Outdoors, in sun and mud, this cap closes the outer face of a mower's drive wheel and keeps the tyre from walking off. Measured outward from the motor's split face, the motor reaches z 45 over a 77 mm radius, the rim has five screw seats at z 41 on a 94 mm radius (first at 63 degrees) for 2.9 mm screws from behind, and the tyre's lip, as moulded, offers a face at z 50.75 between radii of 99 and 101.8 mm. The tyre's bore is moulded to a radius of 106.2 mm and stretched over the rim's 108.5 mm. The tyre's side stands at z 53.5. The cap will brush along walls and kerbs; 120,000 are needed a year.

The cap is the outermost part of the wheel, so it must slide along a wall and not catch. I make it a shallow dome that rises 7.5 mm from the tyre's side, with a wall of about 2.5 mm. Five fields near the edge are sunk 0.8 mm into the outside, and the wall is 1.7 mm there.

ASA keeps its colour and toughness in the sun, and it is injection moulded with the pull along the axle.

The dome's edge is cut back to z 50.5 underneath, to press the tyre's lip by 0.25 mm all round. The tyre stretches by 108.5 / 106.2, or 2.2%, which takes the lip's face from between 99 and 101.8 mm out to between about 101.1 and 104 mm. A cap drawn to fit the lip as moulded would end at 101.4 mm, and an overlap of 0.3 mm won't keep the tyre on. So the cap ends at 103.6 mm. It overlaps the stretched lip by 2.5 mm, presses on 2.1 mm of that, and stays 0.4 mm clear of the tyre around it. Five bosses reach down to the rim's seats at z 41. They stand 110 mm apart close to the edge, where the pressing is needed, and their blind holes keep the outside free of screws.

Five slanted pockets are sunk into the face. Their undersides stay at z 49.3, which leaves 4.3 mm to the motor.

The model, in CadQuery:

```python
"""Wheel cap."""

import math
import cadquery as cq

SKIN = 2.5  # wall of the outer panels
DRAFT = 1  # degrees
SMALL = dict(boss=6.5, pilot=2.3)
TYRE_OUT = 267.5
MOTOR_X = 214
CAP_R = 103.7  # fits inside the tyre as stretched over the rim
CAP_RISE = 7.5
CAP_POCKET = [(-3, 87), (30, 81), (38, 21), (0, 31)]
CAP_FACET = [(-12, 110), (-11, 64), (-80, 70), (-80, 110)]
CAP_SCREWS_R, CAP_SEAT_Z = 94, 41
LIP_R = 101.1  # inner edge of the tyre's lip on the rim; it is moulded at 99
LIP_TOP = 3

edge = TYRE_OUT - MOTOR_X
radius = (CAP_R**2 + CAP_RISE**2) / (2 * CAP_RISE)


def dome(drop, r):
    def height(x):
        return edge + CAP_RISE - radius + math.sqrt((radius - drop) ** 2 - x * x)

    bottom = edge - (7 if drop else 6)
    return (
        cq.Workplane("XZ")
        .moveTo(0, height(0))
        .threePointArc((r / 2, height(r / 2)), (r, height(r)))
        .lineTo(r + (0.2 if drop else 0.15), bottom)
        .lineTo(0, bottom)
        .close()
        .revolve(360, (0, 0, 0), (0, 1, 0))
    )


def pocket(grow):
    # corners are rounded at 6 before the floor is drawn in by 1.5
    return (
        cq.Workplane("XY", origin=(0, 0, edge - 2 - grow))
        .polyline(CAP_POCKET)
        .close()
        .offset2D(-6)
        .offset2D(6 + grow - 1.5)
        .extrude(14, taper=-18)
    )


def screws():
    return cq.Workplane("XY", origin=(0, 0, CAP_SEAT_Z)).polarArray(CAP_SCREWS_R, 63, 360, 5)


def bosses(root):
    """Drafted rounds, SMALL["boss"] across at their tips."""
    return screws().circle(SMALL["boss"] / 2).extrude(root - CAP_SEAT_Z, taper=-DRAFT)


def cut_five(body, tool):
    for k in range(5):
        body = body.cut(tool.rotate((0, 0, 0), (0, 0, 1), 72 * k))
    return body


core = cut_five(dome(SKIN, CAP_R - 2.2), pocket(2.2)).cut(bosses(edge + 3))
part = dome(0, CAP_R - 0.15).cut(core).union(bosses(edge - 6))

# room for the tyre's lip
lip = (
    cq.Workplane("XY", origin=(0, 0, edge - 8))
    .circle(CAP_R + 1)
    .circle(LIP_R - 0.5)
    .extrude(8 - LIP_TOP)
)
part = part.cut(lip)

part = cut_five(part, pocket(0))

facet = (
    cq.Workplane("XY", origin=(0, 0, edge - 2))
    .polyline(CAP_FACET)
    .close()
    .extrude(11)
    .edges("|Z")
    .fillet(7)
    .cut(dome(0.8, CAP_R + 30))
)
part = cut_five(part, facet)

# cored holes of the thread-forming screws, to size at half their depth
pilot_depth = 9
pilot_mouth = SMALL["pilot"] + pilot_depth * math.tan(math.radians(0.5))
part = part.cut(screws().circle(pilot_mouth / 2).extrude(pilot_depth, taper=0.5))

result = part
```
